A small gearmotor has three idling clusters, each a 12-tooth pinion with a larger wheel fixed to its hub. I need that wheel, one design for all three places.

Datum is the shoulder where the pinion's teeth end. From there the hub is knurled, 4.53 mm across and 2.1 long, and its far end is the thrust face, which has to stay clear. The wheel is driven by another 12-tooth pinion: module 0.5, 20 degrees, teeth shifted out by 0.3 module, axis 10.5 mm away. In the tightest place its teeth cover -0.25 to 1.75 mm from the datum. The ratio is 2.5:1.

With the motor stalled, the slowest cluster passes 0.21 N m through wheel and hub. It runs in grease in a closed case, and 2,400 are needed a year.

The ratio asks for 30 teeth. At 10.5 mm centres the pinion's outward shift has to be matched by 0.3 module inward, which gives a tip diameter of 15.7 mm. Each tooth is thinned by 0.05 mm for backlash.

The free choices are width and material. At 1.5 mm the wheel stays inside the driving pinion's teeth and leaves 0.6 mm of hub as thrust face. The stalled tooth force is 0.21 N m / 7.5 mm = 28 N. With a form factor of 0.3 that bends the tooth to 28/(1.5 × 0.5 × 0.3) = 124 MPa, which brass C360 carries.

Brass also turns and hobs quickly from bar. The 4.5 mm bore is pressed over the knurl, and its 0.2 mm chamfers start it straight.

The part in CadQuery (millimetres):

```python
"""Cluster wheel."""

import math
import cadquery as cq

MODULE = 0.5
WHEEL_TEETH = 30
SHIFT = 0.3
BACKLASH = 0.05
BORE_CHAMFER = 0.2
CLUSTER_WHEEL_T = 1.5
CLUSTER_HUB_D = 4.5


def tip_diameter(teeth, shift):
    return MODULE * (teeth + 2 + 2 * shift)


def involute_gear(teeth, shift):
    """A 20 degree spur gear with a tooth on the x axis."""
    alpha, pitch_r = math.radians(20), MODULE * teeth / 2
    base_r, tip_r, root_r = pitch_r * math.cos(alpha), tip_diameter(teeth, shift) / 2, pitch_r - MODULE * (1.25 - shift)
    thickness = MODULE * (math.pi / 2 + 2 * shift * math.tan(alpha)) - BACKLASH

    def flank(r):
        a = math.acos(min(1, base_r / r))
        return thickness / (2 * pitch_r) + math.tan(alpha) - alpha - math.tan(a) + a

    def point(r, angle):
        return r * math.cos(angle), r * math.sin(angle)

    radii = [root_r + (tip_r - root_r) * k / 6 for k in range(7)]
    gear = cq.Workplane("XY").moveTo(*point(root_r, -flank(root_r)))
    for k in range(teeth):
        mid, step = 2 * math.pi * k / teeth, 2 * math.pi / teeth
        rise, fall = ([point(r, mid + s * flank(r)) for r in radii] for s in (-1, 1))
        gear = (
            gear.spline(rise[1:], includeCurrent=True)
            .threePointArc(point(tip_r, mid), fall[-1])
            .spline(fall[-2::-1], includeCurrent=True)
            .threePointArc(point(root_r, mid + step / 2), point(root_r, mid + step - flank(root_r)))
        )
    return gear.close()


teeth = WHEEL_TEETH
shift = -SHIFT
width = CLUSTER_WHEEL_T
bore = CLUSTER_HUB_D

outline = involute_gear(teeth, shift)
result = (
    outline.moveTo(0, 0)
    .circle(bore / 2)
    .extrude(width)
    .edges(cq.selectors.RadiusNthSelector(0))
    .chamfer(BORE_CHAMFER)
)
```
